- Closes the hatch in a car-charging connector's PC-ABS handle for good, after resin has been poured in through it.
- Datum: the middle of the recess's front edge, on its floor.
- Recess: 42.8 mm wide in front, 31 mm at 54.7 mm behind, open to the handle's front face. Its floor lies 0.7 mm under the surrounding surface in front and 2.1 mm at the back.
- Hatch: 22 × 36 mm with 4 mm corners, beginning 9 mm behind the front edge. Its walls are 3 mm deep and lean inward by 4.5°.
- A hand plugging in may press on it with up to 80 N. The connector gets dropped and rained on.
- -20 to +45 °C.
- 20,000 a year, each closed within seconds on the line.

It never has to open again, so it is welded on by ultrasound. That calls for the handle's own plastic, PC-ABS, and a place where melting starts: a ridge 0.3 mm high that runs round the hatch, 1.5 mm outside its edge.

A hollow spigot reaches 2 mm into the hatch and locates the cover before welding. At its root it measures 21.7 × 35.7 mm, which leaves 0.15 mm a side, and it leans like the hatch's walls.

The plate is 2.9 mm thick. Once welded, it stands 2.9 - 0.7 = 2.2 mm above the handle in front and 0.8 mm at the back. Its sides and rear edge are bevelled by 2.2 mm, so that no sharp step meets the hand. The front edge stays square, as it lies flush with the handle's front face.

A two-plate mould is enough. The gate is at the rear edge, where the recess is 0.7 mm longer than the cover and hides the stub.

CAD program (OpenSCAD, mm):

```openscad
// Head cover.

$fn = 96;

HEAD_SLOPE = 3.5;
// the head cover; through the hatch under it the resin is poured
CAP_L = 54;
CAP_T = 3.2;
CAP_HALF = [21.2, 15.3];
HATCH = [22, 36];
HATCH_R = 4;
RIDGE = 0.3;  // energy director for its ultrasonic weld

CAP_DRAFT = 1;
CHAMFER = CAP_T - 1;
eps = 0.01;

// Corners of the cap's outline at height z, with the front edge and the other three moved inwards.
function cap_face(z, front, inset) =
    let (
        slope = (CAP_HALF[0] - CAP_HALF[1]) / CAP_L,
        side = CAP_HALF[0] - inset * sqrt(1 + slope * slope),
        back = CAP_L - inset,
        x_front = side - slope * front,
        x_back = side - slope * back
    )
    [[-x_front, front, z], [x_front, front, z], [x_back, back, z], [-x_back, back, z]];

// The drafted plate, chamfered along the top of its sides and back.
module cap_plate() {
    z_chamfer = CAP_T - CHAMFER * cos(CAP_DRAFT);
    low = (z_chamfer - RIDGE) * tan(CAP_DRAFT);
    high = (CAP_T - RIDGE) * tan(CAP_DRAFT);
    polyhedron(
        points = concat(
            cap_face(RIDGE, 0, 0),
            cap_face(z_chamfer, low, low),
            cap_face(CAP_T, high, high + CHAMFER)
        ),
        faces = concat(
            [[0, 1, 2, 3], [11, 10, 9, 8]],
            [for (k = [0, 4], i = [0:3])
                let (j = (i + 1) % 4)
                [k + i, k + i + 4, k + j + 4, k + j]]
        )
    );
}

// The hatch's outline, grown at z = RIDGE; it shrinks by the draft on its way down.
module hatch_slab(grow, top, bottom, draft) {
    r = HATCH_R + grow;
    translate([0, CAP_L / 2, bottom])
        hull()
            for (x = [-1, 1], y = [-1, 1])
                translate([x * (HATCH[0] / 2 - HATCH_R), y * (HATCH[1] / 2 - HATCH_R), 0])
                    cylinder(
                        h = top - bottom,
                        r1 = r - (RIDGE - bottom) * tan(draft),
                        r2 = r - (RIDGE - top) * tan(draft)
                    );
}

// A rim around the hatch, from inside the plate down to the end.
module hatch_rim(outer, inner, end, outer_draft, inner_draft) {
    difference() {
        hatch_slab(outer, RIDGE + eps, end, outer_draft);
        hatch_slab(inner, RIDGE + 2 * eps, end - eps, inner_draft);
    }
}

union() {
    cap_plate();
    hatch_rim(-0.15, -1.75, -2, HEAD_SLOPE + 1, -1);  // locates it
    hatch_rim(2.4, 1.5, 0, 45, -45);  // the energy director, drawn before it melts
}
```
